Base and end walls of a box on a robot's elbow that holds the vacuum gear. Coordinates are x forward, y left, z up, from a point on the mounting face.

- Mounting face z = 0: M5 threads at x = −56 and 44, y = ±42; a 56 mm opening for tubes at (5, 0).
- A second box lies flush below, so nothing may project under z = 0.
- Two vacuum units, 0.28 kg each, 120 x 22 x 74 mm high: M4 screws at x = −222 and −118, y = ±46. An air tee: M4 at (−108, 0).
- Rear wall: two G1/4 silencers at y = 14 and 52, z = 19. Front wall: an M32 conduit gland at y = −34, z = 35.
- Lid: covers top and sides from x = −290 to 70, 142 mm wide inside, underside at z = 109.5; four M4 screws from above at x = −276 and 56, y = ±55.
- Oily air. 60 a year.

The lid brings the top and both sides, so this piece needs only a floor, two ends and something for the lid's screws to bite. One bent strip does all that, and its open sides leave room for hands and tubes.

It is 2 mm DC01, laser-cut and bent, the lips first. It measures 360 mm long, 136 mm wide and 109.5 mm high, which leaves 3 mm to the lid on each side. The ends turn inward in 22 mm lips with 5.4 mm holes for clinch nuts. The 316 mm between the lips lets the vacuum units in from above.

Clinched standoffs in 7.1 mm holes carry the units and the tee and stay flush underneath. 

The tube opening is 58 mm, 2 mm wider than the one below. Silencers and gland get holes of 14 and 33 mm.

The model, in build123d:

```python
"""Valve tray. Here z counts from the elbow's axis, so the mounting face lies at z = 235; x and y are the brief's."""

import math
from functools import cache
from types import SimpleNamespace as Sizes
from build123d import *

X, Y, Z = Vector(1, 0, 0), Vector(0, 1, 0), Vector(0, 0, 1)
LEAD_IN = 0.5
PITCH = {3: 0.5, 4: 0.7, 5: 0.8, 6: 1, 8: 1.25, 10: 1.5, 12: 1.75, 16: 2, 32: 1.5}
CLEARANCE = {3: 3.4, 4: 4.5, 5: 5.5, 6: 6.6, 8: 9, 10: 11, 12: 13.5, 16: 18}
COUNTERBORE = {3: 6.5, 4: 8, 5: 10, 6: 11, 8: 15, 10: 18}
ELBOW = Sizes(wall=7, rear=-75, gear_floor=-57, bearing=-52, pinion_floor=-49, bulkhead=-41, roll_seat=175, nose=195, barrel_r=81, motor_y=-14, side=60, top=235, pad_y=77,
              hoses=((-8, 200), (42, 200)), way=(2, 56, 194, 221), hatch=(5, 0, 56), seal=60, seal_gap=0.3, grease_y=-1.5, drain=(-66, -28, 54.6), earth=(25, 73.5, 158), mark=(-90, 48))
VALVE_BOX = Sizes(x=(-290, 70), top=346, w=142, t=2, cover=1.5, radius=3, lip=22, silencers=((52, 254), (14, 254)), gland=(-34, 270), units=(-46, 46), unit_x=-170, stand=(7.1, 8), clinch=5.4)
TEE = Sizes(x=-96, d=(13, 15), run=20, branch=24, lug=-12)


def facing(at, out):
    """The plane through a point that looks along out."""
    out = Vector(out).normalized()
    return Plane(at, x_dir=Y if abs(out.X) > 0.99 else X - out * out.X, z_dir=out)


def outline(points):
    """A sketch through corners (x, y) or (x, y, radius)."""
    if sum(a[0] * b[1] - a[1] * b[0] for a, b in zip(points, points[1:] + points[:1])) < 0:
        points = points[::-1]
    with BuildSketch() as sketch:
        Polygon(*[p[:2] for p in points], align=None)
        for x, y, radius in (p for p in points if len(p) > 2 and p[2]):
            fillet(sketch.vertices().sort_by_distance((x, y, 0))[0], radius)
    return sketch.sketch


def spin(points, plane=Plane.XY, mode=Mode.ADD):
    """Revolves corners (radius, height) about the plane's normal."""
    section = Plane(plane.origin, x_dir=plane.x_dir, z_dir=-plane.y_dir)
    return revolve(section * outline(points), Axis(plane.origin, plane.z_dir), mode=mode)


def raise_up(sketch, plane, low, high, mode=Mode.ADD, taper=0):
    """Extrudes a sketch from low to high along the plane's normal."""
    return extrude(plane.offset(low) * sketch, abs(high - low), dir=plane.z_dir * math.copysign(1, high - low), taper=taper, mode=mode)


def holes(name, out, spots, d, depth, kind="clear", sunk=None, above=0, cored=0, point=140):
    """Round features with their mouths at spots, machined from the side out.
    kind: clear, blind, tap, tap through, dowel, ream, spot (a spot face), seat (a bored fit) or room (milled; with depth 0 a facing).
    sunk: a counterbore (d, depth); above: metal that may stand over the mouth; cored: the opening that is there before; point: the angle of its drill."""
    return Sizes(name=name, out=Vector(out).normalized(), spots=[Vector(p) for p in spots], d=d, depth=depth, kind=kind, sunk=sunk, above=above, cored=cored, point=point)


def bolt_holes(name, out, spots, screw, depth, sunk=0, above=0):
    return holes(name, out, spots, CLEARANCE[screw], depth, sunk=(COUNTERBORE[screw], sunk) if sunk else None, above=above)


def drill_depth(hole):
    """How deep the full diameter of the drill goes in a blind hole."""
    return hole.depth + (3 * PITCH[hole.d] if hole.kind == "tap" else 1.5)


def hole_section(hole):
    r, top = hole.d / 2, hole.above + 0.01
    points = [(0, top), (r, top)]
    if hole.sunk:
        points = [(0, top), (hole.sunk[0] / 2, top), (hole.sunk[0] / 2, -hole.sunk[1]), (r, -hole.sunk[1])]
    if hole.kind == "seat":
        points = [(0, top), (r + LEAD_IN, top), (r + LEAD_IN, 0), (r, -LEAD_IN)]
    if hole.kind in ("tap", "dowel"):
        core = r - (PITCH[hole.d] / 2 if hole.kind == "tap" else 0.03)
        return points + [(r, -hole.depth), (core, -hole.depth), (core, -drill_depth(hole)), (0, -drill_depth(hole) - core / math.tan(math.radians(hole.point / 2)))]
    return points + [(r, -hole.depth), (0, -hole.depth - r * math.tan(math.radians(31)) * (hole.kind == "blind"))]


@cache
def cutter(section):
    with BuildPart() as tool:
        spin(list(section))
    return tool.part


def machine(features):
    """Takes holes and pockets out of the piece that is being built."""
    for feature in vars(features).values():
        if hasattr(feature, "sketch"):
            raise_up(feature.sketch, feature.plane, -feature.depth, feature.above + 0.01, Mode.SUBTRACT)
        else:
            add([facing(p, feature.out).location * cutter(tuple(hole_section(feature))) for p in feature.spots], mode=Mode.SUBTRACT)


def strip(plane, path, t, width):
    """A bent sheet: path lists the corners (x, y, inner radius) of one face, the metal lies on its left, and it is width long along the plane's normal."""
    return Sizes(plane=plane, path=path, t=t, width=width)


SIDE = Plane.XZ  # sketches in x and z, raised toward -y
TRAY_SCREWS = [(x, y) for x in (-56, 44) for y in (-42, 42)]
TRAY_TOP = VALVE_BOX.top - VALVE_BOX.cover
TRAY_FLOOR = ELBOW.top + VALVE_BOX.t
TRAY = strip(SIDE.offset(-VALVE_BOX.w / 2 + 3), [(VALVE_BOX.x[0] + VALVE_BOX.lip, TRAY_TOP), *[(x, z, VALVE_BOX.radius) for x, z in (
    (VALVE_BOX.x[0], TRAY_TOP), (VALVE_BOX.x[0], ELBOW.top), (VALVE_BOX.x[1], ELBOW.top), (VALVE_BOX.x[1], TRAY_TOP))], (VALVE_BOX.x[1] - VALVE_BOX.lip, TRAY_TOP)], VALVE_BOX.t, VALVE_BOX.w - 6)
LID_SCREWS = [(x, y) for x in (VALVE_BOX.x[0] + 14, VALVE_BOX.x[1] - 14) for y in (-55, 55)]
EJECTOR_SCREWS = [(VALVE_BOX.unit_x + x, y) for y in VALVE_BOX.units for x in (-52, 52)] + [(TEE.x + TEE.lug, 0)]  # the last holds the ejectors' air tee
TRAY_CUTS = Sizes(
    screws=bolt_holes("screw holes", Z, [(*p, TRAY_FLOOR) for p in TRAY_SCREWS], 5, VALVE_BOX.t),
    hatch=holes("way from the housing", Z, [(*ELBOW.hatch[:2], TRAY_FLOOR)], ELBOW.hatch[2] + 2, VALVE_BOX.t),
    silencers=holes("silencer holes", -X, [(VALVE_BOX.x[0], *p) for p in VALVE_BOX.silencers], 14, VALVE_BOX.t),
    gland=holes("conduit hole", X, [(VALVE_BOX.x[1], *VALVE_BOX.gland)], 33, VALVE_BOX.t),
    ejectors=holes("standoff holes", Z, [(*p, TRAY_FLOOR) for p in EJECTOR_SCREWS], VALVE_BOX.stand[0], VALVE_BOX.t, "ream"),
    lid=holes("clinch nut holes", Z, [(*p, TRAY_TOP) for p in LID_SCREWS], VALVE_BOX.clinch, VALVE_BOX.t, "ream"))
sheet = TRAY
features = TRAY_CUTS

ways = [(Vector(b[:2]) - Vector(a[:2])).normalized() for a, b in zip(sheet.path, sheet.path[1:])]
near, far = [], []
for point, a, b in zip(sheet.path, ways[:1] + ways, ways + ways[-1:]):
    other = Vector(point[:2]) + Z.cross(a + b) * (sheet.t / (1 + a.dot(b)))
    radii = (point[2] + sheet.t, point[2])[::1 if a.cross(b).Z > 0 else -1] if len(point) > 2 else (0, 0)
    near.append((*point[:2], radii[0]))
    far.append((other.X, other.Y, radii[1]))
with BuildPart() as piece:
    raise_up(outline(near + far[::-1]), sheet.plane, 0, sheet.width)
    machine(features or Sizes())

result = piece.part
```
